An 80 mm pin carries one side of the lifting boom on a welding positioner, and its outer end needs a seat in a 20 mm steel side plate with a 104.3 mm hole. The pin is locked and doesn't turn; it presses on the seat with up to 60 kN.

Take the plate's inner face as datum. The pin comes in from outside and ends 35 mm outboard of that face. On the inboard side a thrust washer, 80.5 mm inside and 116 outside, rubs against the seat and needs a true, square surface. The plate belongs to a large welded base that distorts, yet this seat must line up with three others across the machine. Yearly need: 80.

Welding will move the seat, so the collar is turned from S355 tube with stock left on, welded into the plate, and only then bored in line with the other seats and faced.

In the bare plate the pin would press with 60,000 / (80 × 20) = 38 MPa. The collar adds a flange 12 mm thick outside, so the bore is 33 mm long, 32 without its chamfer, and the pressure drops to 23 MPa. The flange is 120 mm across, wider than the hole: it stops the collar at the right depth and gives the weld a corner to lie in.

The 104 mm spigot passes through the plate and stands 1 mm proud. That millimetre is what gets faced, so the thrust washer runs on machined steel and never touches the plate. A 1 mm chamfer at the outer mouth leads the pin in.

CAD program (CadQuery, mm):

```python
"""Pivot collar. z = 0 is the side plate's outer face and +z points outboard; the plate's inner face, the brief's datum, lies at z = -20."""

import cadquery as cq

SIDE_T = 20
JOURNAL = 80
COLLAR_D, COLLAR_T, COLLAR_SPIGOT, COLLAR_PROUD = 120, 12, 104, 1
LEAD_IN = 2
BORE_LEAD = 1

collar = (
    cq.Workplane("XY")
    .circle(COLLAR_D / 2)
    .extrude(COLLAR_T)
    .faces("<Z")
    .workplane()
    .circle(COLLAR_SPIGOT / 2)
    .extrude(SIDE_T + COLLAR_PROUD)
    .faces(">Z")
    .edges()
    .chamfer(LEAD_IN)
    .faces(">Z")
    .workplane()
    .hole(JOURNAL)
    .faces(">Z")
    .edges(cq.selectors.RadiusNthSelector(0))
    .chamfer(BORE_LEAD)
)

result = collar
```
